At each end of a vertical slide's travel, a rubber buffer must stop the slide and a proximity switch must see it first without ever being struck. Both need a holder on the inside of a 4 mm aluminium frame wall, which can be tapped. The slide's steel tongue is 44 mm wide and 4 mm thick; it begins 18 mm off the wall and reaches well past the holder. The buffer is 20 mm across and 15 mm long with an M6 x 18 stud, and yields 2.5 mm at full speed, at about 325 N. The switch is M8 x 1, 42 mm long, senses at 6 mm, and must stand proud of metal around it. The shop needs 600 holders a year.

Buffer and switch have to share a 44 mm tongue, so I put them side by side, 16 mm apart. That leaves 2 mm between the rubber and the switch. Their axes are 27 mm off the wall, which brings nearly all of the buffer's face onto the tongue.

The block is 20 x 50 x 36 mm, milled from 6061 bar. Both threads run right through the 20 mm, so the switch can be set from behind and locked with a nut. Set 10 mm proud, it stays 5 mm behind the buffer's tip, and half of that remains when the rubber is squeezed.

Two M4 screws, 40 mm apart, pass down through the block, with their heads sunk 7 mm. The 325 N tries to tip the block over its rear edge, 10 mm from the screws: 325 x 27/10 is 880 N, or 440 N a screw, which M4 holds easily.

CAD program (CadQuery, mm):

```python
"""Stop block."""

import cadquery as cq

STOP_L, STOP_W, STOP_H, STOP_GRIP, STOP_PITCH, STOP_AXIS, STOP_SPREAD, BUFFER_L = 20, 50, 36, 29, 40, 27, 8, 15
CLEARANCE = {3: 3.4, 4: 4.5, 5: 5.5, 6: 6.6, 8: 9}

STOP_SCREWS = [(0, -STOP_PITCH / 2), (0, STOP_PITCH / 2)]
BUFFER_SEAT = (-STOP_SPREAD, 0)
SWITCH_SEAT = (STOP_SPREAD, 0)


def make_stop_block():
    """Holds a rubber buffer and an M8 x 1 limit switch"""
    middle = -BUFFER_L - STOP_L / 2
    return (
        cq.Workplane("XY", origin=(middle, 0, 0))
        .box(STOP_L, STOP_W, STOP_H, centered=(True, True, False))
        .edges("|Z")
        .fillet(2)
        .faces(">Z")
        .workplane(origin=(middle, 0, STOP_H))
        .pushPoints(STOP_SCREWS)
        .cboreHole(CLEARANCE[4], 7.5, STOP_H - STOP_GRIP)
        .faces(">X")
        .workplane(origin=(-BUFFER_L, 0, STOP_AXIS))
        .pushPoints([BUFFER_SEAT])
        .hole(6)
        .faces(">X")
        .workplane(origin=(-BUFFER_L, 0, STOP_AXIS))
        .pushPoints([SWITCH_SEAT])
        .hole(8)
    )


result = make_stop_block()
```
